- Stands between one leg of a shower chair and a wet, soapy floor, and must not slide.
- The leg is a 28 mm tube that leans 6 degrees from plumb.
- Datum: where the leg's axis meets the floor. The tube ends 12 mm up the axis, on a steel washer 28 mm across and 2.5 mm thick, with a 15 mm hole.
- Load: up to 735 N along the leg.
- Water that runs down inside the tube has to get out.
- It must stay on when the chair is lifted, and be pushed on by hand.
- 240,000 a year.

Grip, and a hold on the tube without fasteners, both point to rubber: EPDM, which stands hot water and soap, compression moulded.

The sole is 53 mm across and slanted 6 degrees to the bore. Square to the leg it would stand on one edge, with 5.6 mm of gap at the other. Two ring grooves, 2.5 mm deep, give the wet floor more edges to meet.

A cone rises from the sole to 46 mm and narrows to 32.5 mm round the tube. Its 27 mm bore stretches by 1 mm over the leg; two low rings inside add grip, and a flared mouth starts the tube.

The washer rests on 9.5 mm of rubber and spreads 735 N to about 1.7 MPa. A 5 mm hole through the sole lets the water out when the chair is lifted.

The model, in FreeCAD:

```python
"""Foot. Its z axis is the leg's; the sole is square to the plumb line."""

import math

import FreeCAD as App
import Part
from FreeCAD import Vector

SPLAY = 6
LEG_START = 12
FOOT_H, FOOT_TOP_D, FOOT_CONE_D, FOOT_CONE_Z = 46, 32.5, 41, 8
SOLE_D, SOLE_H, SOLE_TOP, SOLE_R = 53, 12, 20, 2  # the sole is slanted by the leg's splay, and lies flat on the floor
FOOT_BORE, FOOT_DRAIN = 27, 5
FOOT_RINGS, RING_R, RING_H = (22, 30), 0.6, 0.2  # grip rings in the bore
TREAD_RINGS, TREAD_W, TREAD_DEPTH = (10, 18), 4, 2.5
LEAD = 0.6
FOOT_WASHER = (15, 28, 2.5)  # ISO 7089, M14: it keeps the tube's end from cutting the sole


def turn(points):
    """Solid of revolution about z, from a closed outline of (radius, z) points."""
    outline = Part.makePolygon([Vector(r, 0, z) for r, z in points])
    return Part.Face(outline).revolve(Vector(0, 0, 0), Vector(0, 0, 1), 360)


floor = LEG_START - FOOT_WASHER[2]
sole = turn([(0, 0), (SOLE_D / 2, 0), (SOLE_D / 2, SOLE_H), (FOOT_BORE / 2, SOLE_TOP), (0, SOLE_TOP), (0, 0)])
rim = [e for e in sole.Edges if isinstance(e.Curve, Part.Circle) and e.Curve.Radius > SOLE_D / 2 - 0.01]
sole = sole.makeFillet(SOLE_R, rim)
tread_top_w = TREAD_W - 2 * TREAD_DEPTH / math.tan(math.radians(75))
for r in TREAD_RINGS:
    sole = sole.cut(turn([(r - TREAD_W / 2, 0), (r + TREAD_W / 2, 0), (r + tread_top_w / 2, TREAD_DEPTH),
                          (r - tread_top_w / 2, TREAD_DEPTH), (r - TREAD_W / 2, 0)]))

bore = turn([(0, -1), (FOOT_DRAIN / 2, -1), (FOOT_DRAIN / 2, floor), (FOOT_BORE / 2, floor),
             (FOOT_BORE / 2, FOOT_H - 3 * LEAD), (FOOT_BORE / 2 + LEAD, FOOT_H), (0, FOOT_H), (0, -1)])
for z in FOOT_RINGS:
    bore = bore.cut(Part.makeTorus(FOOT_BORE / 2 - RING_H + RING_R, RING_R, Vector(0, 0, z)))

foot = Part.makeCone(FOOT_CONE_D / 2, FOOT_TOP_D / 2, FOOT_H - FOOT_CONE_Z, Vector(0, 0, FOOT_CONE_Z))
foot = foot.makeFillet(SOLE_R / 2, [e for e in foot.Edges if e.BoundBox.ZMin > FOOT_H - 0.01])
foot = foot.fuse(sole.rotated(Vector(0, 0, 0), Vector(0, 1, 0), -SPLAY)).removeSplitter()
# the seam between cone and sole is the only edge that is neither straight nor round
seam = [e for e in foot.Edges if not isinstance(e.Curve, (Part.Line, Part.Circle))]
foot = foot.makeFillet(SOLE_R, seam).cut(bore)

result = foot
Part.show(result)
```
